A ring for the lower end of a vacuum pump's fixed stack. It holds three pairs of loose half-rings together while a fitter builds the stack by hand, and carries the first bladed stator. Heights in mm from the top face of the pump's flange.

- Flange: a step of 118 diameter, 1.5 high, just below the datum, to centre on.
- Half-rings: 118 outside, stacked from 0 to 22.3, to be pressed down at their edge, outside 114.
- Bladed stator: its seat at 32.0, within 0.02 of the ring's height over the half-rings; pinched between 114 and 118.
- The next ring's skirt, 118.05 bore, comes down 1.2 past that seat and must be centred.
- Outer sleeve: 122 bore, lowered over everything last.
- Rotor blades: 112 across, spinning from 25.2 to 31.2.
- High vacuum; 2,000 a year.

Every surface that matters is round and on one axis, so the ring is turned from 6061-T6 tube, with skirt and upper step cut in one chucking.

The skirt's bore is 118.05 mm. It slides over the half-rings and the flange's step with 0.05 mm of play, so the stack stands true before the sleeve arrives. The skirt laps the step by 1.2 mm and stops 0.3 short of the shoulder below. The ring therefore always rests on the half-rings and never on the flange.

Inside, the bore narrows to 114 mm. The land so formed, 2 mm wide, presses the half-rings down. Above it 9.7 mm of height sets the stator's seat, and the rotor's tips pass 1 mm from the wall.

The top repeats the flange's step, 118 mm across and 1.5 high, for the next skirt. Outside, 121.9 mm lets the sleeve slide down, and a 0.3 mm lead-in at the skirt's mouth helps it onto the step.

The model, in FreeCAD:

```python
"""Drag housing. z = 0 is the land that presses on the half-rings, 22.3 above the top face of the pump's flange."""

import FreeCAD as App
import Part
from FreeCAD import Vector

BORE_R, RING_BORE_R = 61, 57
RING_R = BORE_R - 0.05
NEST_R, NEST_BORE_R, NEST_H, NEST_LAP, NEST_LEAD = 59, 59.025, 1.5, 1.2, 0.3  # each ring's skirt centres on the step below
CHANNELS = ((0.8, 1), (1.2, 1.5), (2, 2.5))  # depth of the spirals under and over each disc
DISC_T = 2.5
DRAG_WEB = 1.5
DRAG_GAP, GAP_OVER = 0.3, 0.4  # at rest; a running disc lifts
DISC_ROOM_H = DRAG_GAP + DISC_T + GAP_OVER
TOP_CHANNELS = [under for under, _ in CHANNELS[1:]] + [0]
DRAG_H = [DISC_ROOM_H + over + DRAG_WEB + top for (_, over), top in zip(CHANNELS, TOP_CHANNELS)]
DRAG_Z = [sum(DRAG_H[:i]) for i in range(len(DRAG_H) + 1)]
SHEET = 0.3
FIRST_PITCH = 10


def turned(section):
    points = [Vector(r, 0, z) for r, z in section]
    face = Part.Face(Part.makePolygon(points + points[:1]))
    return face.revolve(Vector(0, 0, 0), Vector(0, 0, 1), 360)


def nest_inside(height, held):
    """The bore of a stack ring, from the mouth of its skirt; held is the height of the half-rings that the skirt surrounds."""
    mouth = -held - NEST_LAP
    return [(NEST_BORE_R + NEST_LEAD, mouth), (NEST_BORE_R, mouth + NEST_LEAD), (NEST_BORE_R, 0), (RING_BORE_R, 0), (RING_BORE_R, height)]


height = FIRST_PITCH - SHEET
held = DRAG_Z[-1]
step_r = NEST_R

result = turned([*nest_inside(height, held), (step_r, height), (step_r, height - NEST_H), (RING_R, height - NEST_H),
                 (RING_R, -held - NEST_LAP)])
Part.show(result)
```
